A toy robot's arm is a hollow shell in two halves, split in the plane that holds the shoulder's axis. Design the half with the sockets. The same piece must serve both arms, so we need 200,000 a year.

Datum: the shoulder's axis where the arm meets the torso; x outward, y up the arm.
- The torso has holes of 9.4 in its wall (x -0.2 to -2) and in a rib (x -6.6 to -9). It closes round the arm.
- An O-ring of 7 x 1.5 in the rib's hole gives the friction.
- Stop ribs reach from the wall to x -7.8 and start 6.9 from the axis. They suit a lug that points down the arm, with flanks 5.9 from the axis, each leaning in 27 degrees.
- The other half has pegs 2 across and 2.5 long at (11, -6) and (16.5, -37).

The hand, a rigid claw, stays within 55 below the axis and 30 outward. A child pulls it with 20 N in any direction.

Splitting the arm through its own axis lets each half drop out of a two-plate mould, spigot and all. I use white ABS, which is tough and cements well. Walls are 1.5, save the one round the spigot and the claw's tips. The tips are solid for their last 3 to 4, and may sink a little. Over the sleeve's plain room the cuff would be up to 3.8 thick, and its face would sink. A half-round recess inside follows the cuff's outline and leaves 1.5 to 2.

The spigot is 9 across with a 4.4 bore. A 20 N pull at the claw's end, 48 below the axis, bends it with 960 N mm. On a section of 67 mm³ that is 14 MPa once the halves are joined. The weak spot is the arm's own wall round the spigot, a plate about 17 across inside. If it were 1.5 thick, the moment would put 1.07 (edge held) to 1.41 (edge free) x 960 / (8.7 x 1.5²) into it at the spigot's foot, or 52 to 69 MPa, and ABS yields at about 40. So this wall is 3 thick, which brings it down to 13 to 17 MPa. It grows into the arm's hollow, and its outer face lies against the torso, where a sink is hidden. The other half carries the load too, so I ask its designer for the same wall of 3, and for the same recess and claw room. A flange of 12 behind the torso's wall keeps the arm in. The ring's groove is 7 across and 2 wide, centred on the rib. It squeezes the ring by 0.3, a fifth, so a pose holds.

Half of the stop lug is moulded on the flange, 2.4 thick, and reaches 9.2 from the axis. The sockets are 2.1 at the mouth and 6 deep, in bosses of 4, so the pegs never bottom. The gate is on the spigot's end, hidden in the torso.

CAD program (build123d, mm):

```python
"""Arm socket half."""

import functools
import math
from build123d import *

THIN = 1.5  # the arm's walls
ROOT_T = 3  # the wall round the spigot, which takes the pull on the claw
DRAFT, RIB_DRAFT = 1.0, 0.6  # degrees, on walls; on ribs, bosses and bores
FLANGE_T = 2.4
RING_GROOVE = 2.0
SLEEVE_ROWS = [(-1.5, -10.6, -1.5, 11, 10.6), (2.4, -11.1, 8, 4.6, 9.8), (4.7, -12.7, 15.3, -3.7, 8.7), (6, -15.8, 19.5, -12.2, 7.7), (6.8, -20.6, 20.9, -20.8, 7.2), (10.8, -27, 21.3, -28.5, 6.2)]
CLAW_ROWS = [(2.1, -25.2, 2, -23.6, 1.7), (4.6, -25.2, 4.4, -21.6, 5.6), (7.6, -26.2, 11, -20.2, 9.2), (9.7, -28.8, 21.3, -23.6, 11), (10.1, -32.3, 25.3, -33.9, 11.6),
             (8.3, -35.3, 21.3, -44.4, 11.4), (4.7, -36.7, 11, -47.8, 10), (1, -36.9, 1.5, -43.6, 6.4), (-1.5, -37.2, -1.8, -39, 2)]
CLAW_SKEW = 0.15  # the crest lies toward the palm
BAND = [(1.5, -13.5), (15.5, 3.2), (22, -4), (2.5, -14.8)]
CUFF_AT, CUFF_LEAN, CUFF_R, CUFF_H = (13.6, -18), 4, 9.4, 3.9
CUFF_ROOM = [(0, -0.7), (7.9, -1.4), (7.8, -2.1), (6.7, -3), (6.7, -4.2), (5, -5.3), (0, -5.3)]  # the recess inside the cuff: radius, height
ARM_PEGS, ARM_PEG_D = [(11, -6), (16.5, -37)], 2
ARM_SPIGOT_D = 9
ARM_BORE = 4.4
ARM_FLANGE = 12
ARM_FLANGE_X = -3
ARM_RING = 7
ARM_RING_X = -7.8
ARM_LUG, ARM_LUG_X = (9.2, 5.9, 27), -3.8  # the stop lug, which points down the arm: its reach, its flanks' distance from the axis and their lean; its outer face
X, Y, Z = Vector(1, 0, 0), Vector(0, 1, 0), Vector(0, 0, 1)
CUT = Mode.SUBTRACT


def slope(degrees):
    return math.tan(math.radians(degrees))


def block(x=(-200, 200), y=(-200, 200), z=(-200, 200)):
    (x0, x1), (y0, y1), (z0, z1) = sorted(x), sorted(y), sorted(z)
    return Solid.make_box(x1 - x0, y1 - y0, z1 - z0, Plane((x0, y0, z0)))


def pin(at, way, d, length):
    return Solid.make_cylinder(d / 2, length, Plane(at, z_dir=way))


def post(tip, way, d, length, draft=RIB_DRAFT):
    """A boss or bore, d across at its tip, which widens with draft along way."""
    return Solid.make_cone(d / 2, d / 2 + length * slope(draft), length, Plane(tip, z_dir=way))


def bore(mouth, way, d, depth):
    """A blind hole, d across at its mouth, which narrows with draft."""
    return post(Vector(mouth) + way * depth, -way, d - 2 * depth * slope(RIB_DRAFT), depth)


def lug(reach, flank, lean):
    """The outline of a stop lug that points to -y. Its flanks lie that far from the axis, and lean together."""
    c, s = math.cos(math.radians(lean)), math.sin(math.radians(lean))
    half = [(flank * c, -flank * s), ((flank - reach * s) / c, -reach)]
    return Face(Wire.make_polygon([*half, *((-x, y) for x, y in half[::-1])]))


def along(at, way, x_dir=None):
    return Plane(at, x_dir=x_dir, z_dir=way).location


def evenly(rows, count):
    """Rows at even steps, on curves that pass through the given ones and never overshoot them."""
    steps = [math.dist(a, b) for a, b in zip(rows, rows[1:])]
    rates = [[(v - u) / h for u, v in zip(a, b)] for a, b, h in zip(rows, rows[1:], steps)]
    slopes = [rates[0], *([2 * p * q / (p + q) if p * q > 0 else 0 for p, q in zip(a, b)] for a, b in zip(rates, rates[1:])), rates[-1]]
    out = []
    for i in range(count):
        s, k = i * sum(steps) / (count - 1), 0
        while k < len(steps) - 1 and s > steps[k]:
            s, k = s - steps[k], k + 1
        t, h = s / steps[k], steps[k]
        out.append([(1 + 2 * t) * (1 - t) ** 2 * a + t * (1 - t) ** 2 * h * p + t * t * (3 - 2 * t) * b + t * t * (t - 1) * h * q
                    for a, b, p, q in zip(rows[k], rows[k + 1], slopes[k], slopes[k + 1])])
    return out


def limb_body(rows, wall=0.0, skew=0.0):
    """Half a bent limb: half ovals that stand on lines from an inner to an outer point. With a wall, the room inside, which runs past the seam."""
    wires, past = [], 0.3 * (wall > 0)
    for x0, y0, x1, y1, thick in rows:
        a, b = Vector(x0, y0, -past), Vector(x1, y1, -past)
        across, up = (b - a).normalized() * ((b - a).length / 2 - wall), Z * (thick - wall + past)
        points = [(a + b) / 2 + across * (math.cos(t) - skew * math.sin(t) ** 2) + up * math.sin(t) for t in (k * math.pi / 6 for k in range(7))]
        ways = [(up * way - across * 0.05) * (math.pi / 6) for way in (1, -1)]
        wires.append(Wire([Edge.make_spline(points, ways, parameters=list(range(7)), scale=False), Edge.make_line(points[-1], points[0])]))
    return Solid.make_loft(wires)


def turned(points, axis):
    """Half a body of revolution, above the arm's seam."""
    return Solid.revolve(Face(Wire.make_polygon(points)), 180, axis)


@functools.cache
def arm_body(wall=0.0):
    """Sleeve and claw of half an arm, or the room inside them. The root is a flat cone, for draft."""
    foot = ROOT_T if wall else 0
    root = Solid.make_cone(0, 15, 15 * slope(DRAFT), Plane((foot, 0, 0), Z, X))
    root = root.fuse(pin((foot + 15 * slope(DRAFT), 0, 0), X, 30, 2)).fuse(block((foot + 1, 40)))
    sleeve, claw = evenly(SLEEVE_ROWS, 11), evenly(CLAW_ROWS, 21)
    with BuildPart() as body:
        add(limb_body(sleeve, wall) & root)
        add(limb_body(claw[2:-2] if wall else claw, wall, CLAW_SKEW))
    return body.part


@functools.cache
def arm_shell():
    r, groove, flange = ARM_SPIGOT_D / 2, ARM_RING / 2, ARM_FLANGE / 2
    a, b = ARM_RING_X + RING_GROOVE / 2, ARM_RING_X - RING_GROOVE / 2
    back = ARM_LUG_X - FLANGE_T
    spigot = [(1, 0), (1, r), (ARM_FLANGE_X, r), (ARM_FLANGE_X, flange), (back, flange), (back, r),
              (a, r), (a, groove), (b, groove), (b, r), (b - 0.7, r), (b - 1.2, r - 0.5), (b - 1.2, 0)]
    with BuildPart() as cuff:
        with BuildSketch():
            Polygon((0, 0), (0, -CUFF_H - 1.6), (CUFF_R - 1.6, -CUFF_H - 1.6), (CUFF_R - 0.7, -CUFF_H - 0.6), (CUFF_R - 1.2, -CUFF_H + 0.2), (CUFF_R - 0.1, -CUFF_H + 1), (CUFF_R + 0.1, 0.1), (CUFF_R - 3, 0.4), align=None)
            fillet([v for v in vertices() if v.X > CUFF_R - 0.2], 0.7)
        revolve(axis=Axis((0, 0, 0), -Y), revolution_arc=180)
    with BuildPart() as arm:
        add(arm_body())
        add(Solid.extrude(Face(Wire.make_polygon(BAND)).moved(Pos(0, 0, -1)), Z * 14) & limb_body(evenly(SLEEVE_ROWS, 11), -0.25))
        add(cuff.part.moved(Pos(*CUFF_AT) * Rot(0, 0, -CUFF_LEAN)))
        add(turned(spigot, Axis.X))
        add(Solid.extrude(along(X * ARM_LUG_X, -X, Z) * lug(*ARM_LUG), -X * FLANGE_T) & block(z=(0, 20)))
        add(arm_body(THIN).cut(*(post((x, y, -1), Z, 4, 14) for x, y in ARM_PEGS)), mode=CUT)
        add(turned(CUFF_ROOM, Axis((0, 0, 0), -Y)).moved(Pos(*CUFF_AT, -0.1) * Rot(0, 0, -CUFF_LEAN)), mode=CUT)  # against sinks; it runs past the seam
        add(pin((ROOT_T + 1, 0, 0), -X, ARM_BORE, ROOT_T + 12), mode=CUT)
    return arm.part


with BuildPart() as arm:
    add(arm_shell())
    add([bore((x, y, 0), Z, ARM_PEG_D + 0.1, 6) for x, y in ARM_PEGS], mode=CUT)
    mirror(about=Plane.XY, mode=Mode.REPLACE)

result = arm.part
```
